- Job: carry the clamping force of a skin electrode's nut past the soft wall that the electrode is mounted in.
- The electrode is an 8 mm metal dome with an M3 stud. Its flat shoulder lies inside the wall and the stud points outward.
- The wall is silicone, 2.5 mm thick, with a 4.2 mm hole. It must end up squeezed by about a sixth under the dome, so that sweat stays out.
- Outside sits a spring washer, 3.2 mm bore and 7 mm across, then a solder eyelet and a thin M3 nut tightened to 0.1 N m.
- Sweat reaches the dome's side all day.
- 750 a year.

Silicone creeps under a nut, so a hard sleeve has to set the gap. The wall is 2.5 mm thick and the sleeve 2.1 long, which leaves the silicone squeezed by 0.4 / 2.5 = 16%, however hard the nut is turned.

The bore is 3.1 mm, to slip over the M3 stud. The outside is 4.6 mm: larger than the 4.2 mm hole, so the silicone grips it all round, and wide enough to meet the washer's 3.2 mm bore with a full ring.

At 0.1 N m the nut pulls about 0.1 / (0.2 × 0.003) = 167 N. On the ring's 9.1 mm² that is 18 MPa, which acetal carries. It also stands sweat and does not corrode against the stud. The part is a plain tube, so it is turned, drilled and parted off from rod in one chucking.

CAD program (FreeCAD, mm):

```python
"""Dome spacer."""

import FreeCAD as App
import Part
from FreeCAD import Vector

SPACER_D = 4.6
SPACER_BORE = 3.1
SPACER_L = 2.1

piece = Part.makeCylinder(SPACER_D / 2, SPACER_L)
bore = Part.makeCylinder(SPACER_BORE / 2, SPACER_L)

result = piece.cut(bore)
Part.show(result)
```
